- Soft gum for the lower jaw of a model on which students probe pockets.
- It lies over a hard horseshoe ridge on a flat slab. With the jaw's mounting face as z = 0, the slab's top is at 10.5 mm and the ridge reaches 22.5 mm.
- Fourteen roots pass through it. Their necks stand at z = 23 to 25 mm, and the crowns above are wider than the necks.
- The bone lies 2 to 7 mm below the necks.
- A probe at 0.25 N must slip between gum and root and reach the bone. The margin must then spring back.
- It has to stay on while the teeth are in, and come off when they are out.
- The foot must stay on the slab, whose front edge is 57.5 mm ahead of the rear face.
- Wiped with disinfectant; 6,000 a year.

A probe at 0.25 N calls for a very soft rubber that recovers, so I choose silicone of 20 Shore A, compression moulded. The inside copies the ridge, and the holes copy the teeth. The gum isn't bonded to either, so the probe can run down the root to the bone.

The wall is about 1.2 mm over the flanks of the ridge, but the probe stops at the bone and never bends it there. It is thicker where the bone has receded and the gum fills the space up to the necks: at the floor of the pockets about 2 to 4 mm toward the lip and cheek, and about 6 mm behind the incisors. Whether that much gum gives way to a probe at 0.25 N has to be tested on a cast sample before the mould is cut. The top closes in to a narrow crest at z = 25.4 mm, which leaves points of gum between the teeth.

No fastening is needed: the crowns are wider than the holes at the necks and trap the gum. Rubber this soft stretches off the mould's small undercuts. Its tear strength under repeated probing has to be tested.

The model, in CadQuery:

```python
"""Lower gum. Of 20 Shore A, and not bonded to the roots, so that a probe goes down to the bone. The crowns keep it on."""

from math import cos, radians, sin, tan
import cadquery as cq


class Tooth:
    def __init__(self, form, width, depth, crown, length, middle, turn, screws):
        self.form, self.width, self.depth, self.crown = form, width, depth, crown
        self.length, self.middle, self.turn, self.screws = length, middle, turn, screws


class Root:
    def __init__(self, width, lip, tongue, corner, length, taper, bone):
        self.width, self.lip, self.tongue, self.corner = width, lip, tongue, corner
        self.length, self.taper, self.bone = length, taper, bone


HEIGHT = 64  # both jaws, closed
SLAB = 10.5
ARCHES = {  # half the crest of the gum: x, y, turn, reach of the roots toward the lip and the tongue, slope behind them
    "Upper": [(0, -53.3, 0, 3.4, 9.8, 1.3), (10.3, -50.5, 24, 4, 9.2, 1.3), (17.8, -45.3, 44, 5.2, 8, 1.2),
              (22.6, -36.8, 72, 4.9, 6.8, 1), (24.1, -26, 84, 5.2, 7.4, 0.5), (25.4, -15, 86, 5.2, 6.4, 0)],
    "Lower": [(0, -51.3, 0, 2.4, 7.5, 0.6), (8.2, -49.9, 20, 2.7, 7.2, 0.6), (16, -45.2, 46, 4, 6, 0.6),
              (21.6, -36.7, 70, 4.4, 4.8, 0.5), (23.4, -26.5, 83, 5, 5.2, 0.2), (24.4, -17, 85, 5, 5.1, 0)]}
HEEL, HEEL_CORNERS = 4.6, (0.8, 0.2)  # the arch runs on behind the last molar
RIDGE = [(SLAB, 1, 1.6), (15, 1, 1.2), (20, 1, 0.6), (22.5, 0.88, 0.2)]  # height, share of the reach, margin beyond it
GUM = [(SLAB, 1, 2.8), (16, 1, 2.4), (21, 1, 1.6), (23.8, 0.68, 0.6), (25.4, 0.2, 0)]
CREST_REACH = 12  # of the cut that gives the bone its crest
TEETH = {
    "Upper central incisor": Tooth("incisor", 8.8, 7, 10.5, 24.5, (4.4, -55.7, 28.4), 11, [(3.1, -44.3), (-2.3, -42.8)]),
    "Upper lateral incisor": Tooth("incisor", 7.1, 6, 9, 23.5, (11.7, -53.1, 28.7), 27, [(7.8, -42.4), (-7.1, -42.3)]),
    "Upper canine": Tooth("canine", 8.3, 7.8, 10, 24, (17.9, -48.6, 28.7), 42, [(13.3, -39.8), (-12, -40.9)]),
    "Upper first premolar": Tooth("premolar", 7.5, 9, 8, 20.5, (21.9, -41.6, 28.8), 65, [(19.2, -38.5), (-17.5, -39.7)]),
    "Upper second premolar": Tooth("premolar", 7, 8.8, 8, 20.5, (24.3, -34.6, 28.9), 78, [(20.8, -33.7), (-21.8, -34.9)]),
    "Upper first molar": Tooth("molar", 10.8, 11, 7.5, 19.5, (24.8, -25.6, 28.2), 84, [(21.5, -26.5), (-18.9, -24.6)]),
    "Upper second molar": Tooth("molar", 9.8, 10.5, 7, 19.5, (26.2, -15.3, 28.4), 86, [(23.4, -14.9), (-23.5, -16.2)]),
    # The lower teeth stand evenly; those without screws here take the lean below
    "Lower central incisor": Tooth("incisor", 5.5, 5.8, 9, 22, (2.8, -53.4, 28.2), 6, None),
    "Lower lateral incisor": Tooth("incisor", 6.1, 6, 9.5, 22, (8.5, -51.9, 28.1), 18, None),
    "Lower canine": Tooth("canine", 7.2, 7.2, 10, 22, (14.4, -48.8, 28.1), 38, [(13.4, -44.9), (-13.4, -44.9)]),
    "Lower first premolar": Tooth("small premolar", 6.9, 7.5, 8, 19.5, (19.2, -43.4, 28.2), 58, None),
    "Lower second premolar": Tooth("small premolar", 7.1, 8, 7.5, 19.5, (22.2, -36.9, 28.3), 72, None),
    "Lower first molar": Tooth("molar", 10.9, 10.2, 7.5, 19.5, (23.7, -27.9, 28.1), 83, None),
    "Lower second molar": Tooth("molar", 10.6, 9.8, 7, 20, (24.7, -17.1, 28.6), 85, None),
}
LOWER_FRONT_LEAN, LOWER_BACK_LEAN = 16, 4  # of the incisors forward, of the back teeth toward the cheek
STRAIGHT = (0, 0, 0)
ROOTS = {
    "Upper central incisor": Root(4.4, 2.7, 2.7, 1.2, 9.5, STRAIGHT, (5, 5)),
    "Upper lateral incisor": Root(4.1, 2.5, 2.5, 1.2, 9.5, STRAIGHT, (5.5, 6)),
    "Upper canine": Root(4.2, 3, 3, 1.2, 9.5, STRAIGHT, (5.5, 5)),
    "Upper first premolar": Root(3.8, 2.9, 1.9, 1.3, 6.8, (6.5, 1, 14), (6.5, 6.5)),
    "Upper second premolar": Root(3.8, 2.7, 2, 1.3, 7.5, (4.5, 1, 11), (5.5, 6)),
    "Upper first molar": Root(5.4, 3.8, 2.1, 1.6, 7.5, (7, 1, 17.5), (5.5, 7)),
    "Upper second molar": Root(5, 3.6, 2.3, 1.6, 9.5, (6, 1, 10.5), (4, 6)),
    "Lower central incisor": Root(4, 2.2, 2.3, 1.2, 9.5, STRAIGHT, (4.5, 4.5)),
    "Lower lateral incisor": Root(4.1, 2.3, 2.4, 1.2, 9.5, STRAIGHT, (4.5, 4)),
    "Lower canine": Root(4.2, 2.6, 2.7, 1.2, 9.5, STRAIGHT, (5, 4)),
    "Lower first premolar": Root(4, 2.4, 2.1, 1.3, 10, (2, 1, 5), (4, 3)),
    "Lower second premolar": Root(4.2, 2.6, 2.2, 1.3, 10.5, (2, 1, 5), (5, 2)),
    "Lower first molar": Root(6.6, 3.6, 3.1, 1.8, 10.5, (2, 1, 5), (7, 3)),
    "Lower second molar": Root(6.3, 3.5, 3, 1.8, 10.5, (2, 1, 5), (6, 4)),
}
PEG_LIP, PEG_TONGUE = 0.95, 0.72  # shares of the peg's width at its corners
FLAT, CUSP, LOW_CUSP, CORNER_CUSP = (0, 0, 0, 0), (-1, -0.3, 1, 1), (-1, -0.7, 0, 0), (-1, 1.6, 1.6, -1)  # along a quarter of a ring
PREMOLAR = [(0, 0.74, 0.86, 0.86, 0), (0.25, 0.92, 0.96, 0.96, 0), (0.5, 1, 1, 1, 0), (0.72, 0.93, 0.91, 0.91, 0.05),
            (0.89, 0.68, 0.6, 0.6, 0.11), (0.81, 0.4, 0.3, 0.3, 0.04), (0.74, 0.16, 0.08, 0.08, 0)]
CROWNS = {  # cusps on the lip and the tongue side, then rings as shares of the crown: height, width, lip side, tongue side, rise of the cusps
    "incisor": ((FLAT, FLAT), [(0, 0.74, 0.88, 0.88, 0), (0.2, 0.86, 1, 1, 0), (0.45, 0.96, 0.9, 0.66, 0),
                               (0.72, 1, 0.63, 0.33, 0), (0.92, 0.97, 0.37, 0.19, 0), (1, 0.86, 0.18, 0.1, 0)]),
    "canine": ((FLAT, FLAT), [(0, 0.69, 0.88, 0.88, 0), (0.2, 0.86, 1, 1, 0), (0.48, 1, 0.9, 0.76, 0),
                              (0.7, 0.94, 0.67, 0.47, 0), (0.88, 0.6, 0.4, 0.26, 0), (1, 0.16, 0.14, 0.1, 0)]),
    "premolar": ((CUSP, CUSP), PREMOLAR),
    "small premolar": ((CUSP, LOW_CUSP), PREMOLAR),
    "molar": ((CORNER_CUSP, CORNER_CUSP), [(0, 0.78, 0.86, 0.86, 0), (0.25, 0.94, 0.96, 0.96, 0), (0.5, 1, 1, 1, 0), (0.74, 0.94, 0.93, 0.93, 0.04),
                                           (0.91, 0.7, 0.66, 0.66, 0.09), (0.83, 0.38, 0.34, 0.34, 0.05), (0.74, 0.1, 0.08, 0.08, 0)]),
}
GIRTH = 0.5  # the crown's middle, and a back tooth's widest ring
FULLNESS = 0.68  # of a tooth's section; 0.55 would be an ellipse
SCREW_LEVEL = 8


def quarters(sides):
    """The corners of a box that reaches (to each side, to the lip, to the tongue) from the axis, in turn."""
    side, lip, tongue = sides
    return (side, tongue), (-side, tongue), (-side, -lip), (side, -lip)


def ring(z, sides, cusps=(FLAT, FLAT), rise=0):
    """A rounded oval that rises at its cusps."""
    quarter = [(1, 0), (1, FULLNESS), (FULLNESS, 1), (0, 1)]
    edges = []
    for x, y in quarters(sides):
        poles = [cq.Vector(x * a, y * b, z + rise * c) for (a, b), c in zip(quarter, cusps[y > 0])]
        edges.append(cq.Edge.makeBezier(poles if x * y > 0 else poles[::-1]))
    return cq.Wire.assembleEdges(edges)


def peg_ring(root, z):
    """The section of a root's peg: six flats, and round corners."""
    sides = [reach + z * tan(radians(taper)) for reach, taper in zip((root.width / 2, root.lip, root.tongue), root.taper)]
    edges = []
    for x, y in quarters(sides):
        inset = (1 - (PEG_TONGUE if y > 0 else PEG_LIP)) * root.width / 2 * x / abs(x)
        corners = [cq.Vector(x, 0, z), cq.Vector(x - inset, y, z), cq.Vector(0, y, z)]
        path = cq.Wire.makePolygon(corners if x * y > 0 else corners[::-1])
        edges += path.fillet(root.corner).Edges()
    return cq.Wire.assembleEdges(edges)


def loop(points):
    """A smooth closed curve through the points, in four stretches."""
    count, p = len(points), points * 2
    ends = [round(k * count / 4) for k in range(5)]
    ways = {k: ((p[k + 1] - p[k - 1]) * 8 - (p[k + 2] - p[k - 2])) * (1 / 12) for k in ends}
    return cq.Wire.assembleEdges([
        cq.Edge.makeSpline(p[a:b + 1], tangents=[ways[a], ways[b]], parameters=list(range(b - a + 1)), scale=False)
        for a, b in zip(ends, ends[1:])])


def toward_lip(turn):
    """The level direction out of the arch, at a turn from its front."""
    return cq.Vector(sin(radians(turn)), -cos(radians(turn)), 0)


def tooth_body(name):
    tooth, root = TEETH[name], ROOTS[name]
    cusps, shares = CROWNS[tooth.form]
    rings = [ring(tooth.length - (1 - high) * tooth.crown, (wide * tooth.width / 2, lip * tooth.depth / 2, tongue * tooth.depth / 2),
                  cusps, rise * tooth.crown) for high, wide, lip, tongue, rise in shares]
    neck = cq.Wire.assembleEdges([edge.trim(edge.paramAt(k / 3), edge.paramAt((k + 1) / 3))
                                  for edge in rings[0].Edges() for k in range(3)])
    peg = cq.Solid.makeLoft([peg_ring(root, 0), peg_ring(root, root.length), neck], True)
    return cq.Workplane(obj=peg).union(cq.Solid.makeLoft(rings)).val()


def tooth_planes(name):
    """The floors of a tooth's two sockets, with z along its axis."""
    tooth, planes = TEETH[name], []
    for k, side in enumerate((1, -1)):
        middle = cq.Vector(side * tooth.middle[0], *tooth.middle[1:])
        lip = toward_lip(side * tooth.turn)
        if tooth.screws:
            axis = (middle - cq.Vector(*tooth.screws[k], SCREW_LEVEL)).normalized()
        elif ROOTS[name].taper == STRAIGHT:
            axis = cq.Vector(0, -sin(radians(LOWER_FRONT_LEAN)), cos(radians(LOWER_FRONT_LEAN)))
        else:
            axis = (cq.Vector(0, 0, 1) + lip * tan(radians(LOWER_BACK_LEAN))).normalized()
        origin = middle - axis * (tooth.length - (1 - GIRTH) * tooth.crown)
        planes.append(cq.Plane(origin=origin, xDir=axis.cross(lip), normal=axis))
    return planes


def sockets(jaw):
    """(name, plane) of a jaw's teeth, along the arch from -x to +x."""
    names = [name for name in TEETH if name.startswith(jaw)]
    return [(name, tooth_planes(name)[1]) for name in names[::-1]] + [(name, tooth_planes(name)[0]) for name in names]


def horseshoe(jaw, levels):
    """A smooth bank along the arch that closes in on its crest as it rises."""
    outlines = []
    for z, share, margin in levels:
        outer, inner = [], []
        for x, y, turn, lip, tongue, slope in ARCHES[jaw]:
            out = toward_lip(turn)
            outer.append(cq.Vector(x, y, z) + out * (share * lip + margin))
            inner.append(cq.Vector(x, y + slope * margin, z) - out * (share * tongue + margin))
        heel = [outer[-1] * k + inner[-1] * (1 - k) + cq.Vector(0, HEEL + margin, 0) for k in HEEL_CORNERS]
        half = outer + heel + inner[::-1]
        outlines.append(loop(half + [cq.Vector(-p.x, p.y, z) for p in half[-2:0:-1]]))
    return cq.Workplane(obj=cq.Solid.makeLoft(outlines))


def ridge(jaw):
    """The bone. Its crest rises and falls from tooth to tooth, and is the floor of the pockets."""
    crests = []
    for name, plane in sockets(jaw):
        depth = TEETH[name].length - TEETH[name].crown - ROOTS[name].bone[plane.origin.x < 0]
        level = plane.origin + plane.zDir * depth
        crests.append([level + plane.yDir * (way * CREST_REACH) for way in (-1, 1)])
    first, last = ([end + cq.Vector(0, CREST_REACH, 0) for end in crests[k]] for k in (0, -1))
    above = [cq.Wire.makePolygon([a, b, cq.Vector(b.x, b.y, HEIGHT / 2), cq.Vector(a.x, a.y, HEIGHT / 2)], close=True)
             for a, b in (first, *crests, last)]
    return horseshoe(jaw, RIDGE).cut(cq.Solid.makeLoft(above, True))


jaw = "Lower"

bodies = {name: tooth_body(name) for name in TEETH if name.startswith(jaw)}
teeth = [bodies[name].moved(cq.Location(plane)) for name, plane in sockets(jaw)]
gum = horseshoe(jaw, GUM).cut(cq.Workplane().newObject(teeth)).cut(ridge(jaw))

result = gum
```
